This is the fixed measuring post of a micrometer for tube walls. It carries a domed carbide tip and passes the squeeze into a slim iron arm. Distances are from the arm's seat, toward the work.

- Arm: 3.7 mm thick, with a 4.0 mm hole right through. Nothing may stand out at the back. The seat is 8 mm wide.
- Tip: 6.48 mm across as finished, with a flat back at 2.31 mm. A 90 degree conical pip in the middle of the back is 1.9 mm across and 0.95 mm long. The crown ends up at 3.8 mm.
- The post must line up with a spindle whose axis may lie up to 0.02 mm off the hole's.
- Load: 12 N along the axis in use, 560 N if someone overtightens.
- It must fit a 12 mm bore along with the arm, and resist knocks and rubbing from tubes.
- Quantity: 4,000 a year.

Bearing steel 100Cr6 can be hardened against knocks after the tip is brazed on, then ground together with it. The head is therefore 6.48 mm across, flush with the tip. A 2 mm conical recess in its end takes the pip with 0.05 mm for braze, so the tip centres itself.

The shoulder takes the thrust. Over about 20 mm² of seat, 560 N is under 30 MPa, so the joint in the hole only has to hold the post in place. That allows a bonded shank instead of a press fit: 3.95 mm in the 4.0 mm hole, free to be lined up with the spindle while the compound cures.

The shank is 3.5 mm long and stops 0.2 mm inside the arm's back. A relief under the shoulder, 0.8 mm wide and 0.2 mm deep, gives the grinding wheel a run-out and lets the shoulder seat flat. A 0.3 mm chamfer leads the shank in.

The model, in FreeCAD:

```python
"""Anvil."""

import FreeCAD as App
import Part
from FreeCAD import Vector
from math import sqrt

GUIDE_D = 6.5
GUIDE_PLAY = 0.02
SPINDLE_D = GUIDE_D - GUIDE_PLAY
DOME_R = 5
DOME_RIM = 0.3
CENTRE_D = 2
DOME_H = DOME_R - sqrt(DOME_R**2 - SPINDLE_D**2 / 4)
ANVIL_H = 3.8
HEAD_H = ANVIL_H - DOME_H - DOME_RIM
SHANK_D, SHANK_L, SHANK_BOND = 4, 3.5, 0.05
LEAD = 0.3
NICK_W = 0.8
NICK_DEEP = 0.2

shank, head = (SHANK_D - SHANK_BOND) / 2, SPINDLE_D / 2
profile = [
    (0, -SHANK_L), (shank - LEAD, -SHANK_L), (shank, LEAD - SHANK_L), (shank, -NICK_W), (shank - NICK_DEEP, -NICK_W),
    (shank - NICK_DEEP, 0), (head, 0), (head, HEAD_H), (CENTRE_D / 2, HEAD_H), (0, HEAD_H - CENTRE_D / 2),
]
wire = Part.makePolygon([Vector(r, 0, z) for r, z in profile + profile[:1]])
anvil = Part.Face(wire).revolve(Vector(0, 0, 0), Vector(0, 0, 1), 360)

result = anvil
Part.show(result)
```
